A folding drone arm is drawn shut by a hand lever with an eccentric end. Your part is the pivot that this lever turns on, and it also passes the spring force from a threaded link into the lever.

Datum is the pivot axis at the middle of the lever. The lever is 28 mm wide, with a 14.4 mm slot in its middle and a 12 mm reamed eye on each side of the slot. The link is a 6 mm rod that crosses the pivot axis squarely in the slot and slides about 1.4 mm through your part. Disc springs on the link push on your part through an M6 washer, 12 mm across and 6.4 mm in the bore.

The force is 1.6 kN with the lever shut and about 2 kN as it passes its highest point. The lever swings up to 124°, outdoors, in pesticide. Four per aircraft, 120,000 a year.

Bending in the slot decides this one, because the link's hole takes the middle out of the pin just where the springs push.

- Each side of the lever carries 1 kN about 7.6 mm from the washer's load, so the moment is 7.6 N m. The drilled section has about 41 mm³, which gives some 185 MPa before the rise at the hole's edge. Heat-treated 42CrMo4 has several times that in hand. Mild steel would have little.
- It is turned to 11.92 mm, so it turns freely in the 12 mm eyes, and is 28 mm long to end flush with the lever.
- A 6.1 mm cross hole lets the link slide.
- A milled flat, 4 mm off the axis and 14.4 mm long, gives the washer a square seat. A round pin would touch it along a line.
- Zinc flake, 8 µm thick, resists rust and hardly changes the fit.

The part in FreeCAD (millimetres):

```python
"""Lock barrel."""

import FreeCAD as App
import Part
from FreeCAD import Vector

LEAD_IN = 0.5
LINK_D = 6
BARREL_D, BARREL_PLAY, BARREL_FLAT, BARREL_HOLE = 12, 0.08, 4, LINK_D + 0.1
LEVER_W = 28
LEVER_SLOT = 14.4

barrel = Part.makeCylinder((BARREL_D - BARREL_PLAY) / 2, LEVER_W, Vector(0, 0, -LEVER_W / 2))
barrel = barrel.makeChamfer(LEAD_IN, [e for e in barrel.Edges if isinstance(e.Curve, Part.Circle)])

hole = Part.makeCylinder(BARREL_HOLE / 2, 2 * BARREL_D, Vector(-BARREL_D, 0, 0), Vector(1, 0, 0))
slot = Part.makeBox(BARREL_D - BARREL_FLAT, BARREL_D, LEVER_SLOT,
                    Vector(BARREL_FLAT, -BARREL_D / 2, -LEVER_SLOT / 2))
barrel = barrel.cut(hole).cut(slot)

result = barrel
Part.show(result)
```
